Three AA cells lie side by side in a toy's battery bay, and this piece takes the current, up to 2.2 A, from each of the two free ends of the series. It stands on the bay's floor against the end wall, with the cell's axis 7.3 mm above the floor and, at the positive end, a rib 4.4 mm to one side of that axis; centred under the cell, a slot of 3.2 × 0.7 mm goes through the 1.6 mm floor along the wall. Below the floor a lead is soldered on, which at the positive end is a wire of 0.6 mm; at the negative end a coil spring 5.4 mm across is soldered on at the cell's axis, and 200,000 pieces are needed a year.

The piece has to conduct, take solder and hold itself in the slot, so I stamp it from 0.5 mm steel strip and nickel plate it against corrosion.

- The plate is 8 mm wide, which leaves 0.4 mm to the rib. At 11.5 mm high it backs the whole spring, whose upper edge lies 10 mm above the floor.
- One leg, 3 mm wide, drops through the slot with 0.2 mm of play. It runs straight for 1.2 mm and is then bent over by 60 degrees, which hooks it under the floor without a screw.
- Beyond the bend, a hole of 1.2 mm takes the lead for soldering. The leg's section there is (3 − 1.2) × 0.5 = 0.9 mm², so 2.2 A gives 2.4 A/mm².
- A second hole, 1.5 mm, pilots the strip in the die. It lies below the spring's seat.
- The upper corners are rounded by 1.5 mm.

The part in OpenSCAD (millimetres):

```openscad
/* End contact, as fitted: y is up from the bay's floor, z runs from the end wall into the bay. The leg is bent over once it is through the slot. */

$fn = 96;
eps = 0.01;

CONTACT_T = 0.5;
CONTACT_W = 8;
CONTACT_H = 11.5;
CONTACT_LEG_W = 3;
LEG_ROOT = 1.2;
LEG_BEND = 60;  // degrees

deep = 6;
foot_r = 0.5;
top_r = 1.5;
tip_r = 0.6;
CONTACT_HOLES = [[0, -4.2, 1.2], [0, 1.8, 1.5]];  // pilot hole, and one for the lead

knee = [0, -LEG_ROOT, 2 * CONTACT_T];
arc = LEG_BEND * PI / 180 * 1.5 * CONTACT_T;

module hole(h) {
    translate([h[0], h[1]]) circle(d = h[2]);
}

module plate() {
    linear_extrude(CONTACT_T) difference() {
        hull() for (side = [-1, 1]) {
            translate([side * (CONTACT_W / 2 - foot_r), foot_r]) circle(foot_r);
            translate([side * (CONTACT_W / 2 - top_r), CONTACT_H - top_r]) circle(top_r);
        }
        hole(CONTACT_HOLES[1]);
    }
}

// The leg before it is bent, from its tip up to the bay's floor
module leg_outline() {
    difference() {
        hull() {
            for (side = [-1, 1])
                translate([side * (CONTACT_LEG_W / 2 - tip_r), tip_r - deep]) circle(tip_r);
            translate([-CONTACT_LEG_W / 2, -1]) square([CONTACT_LEG_W, 1]);
        }
        hole(CONTACT_HOLES[0]);
    }
}

// [y, z] at radius r and angle a around the knee, then straight on by run
function around_knee(r, a, run = 0) = [
    knee[1] - r * sin(a) - run * cos(a),
    knee[2] - r * cos(a) + run * sin(a)
];

// The sheet seen from the side, bent at the knee and longer than the leg
module bent_sheet() {
    step = LEG_BEND / 16;
    rotate([90, 0, 90]) linear_extrude(CONTACT_W, center = true) polygon([
        [eps, 0],
        for (a = [0 : step : LEG_BEND]) around_knee(2 * CONTACT_T, a),
        around_knee(2 * CONTACT_T, LEG_BEND, deep),
        around_knee(CONTACT_T, LEG_BEND, deep),
        for (k = [16 : -1 : 0]) around_knee(CONTACT_T, k * step),
        [eps, CONTACT_T]
    ]);
}

module leg() {
    intersection() {
        bent_sheet();
        translate(knee) rotate([-LEG_BEND, 0, 0]) translate([0, arc, 0] - knee)
            linear_extrude(10 * CONTACT_T, center = true) leg_outline();
    }
}

union() {
    plate();
    leg();
}
```
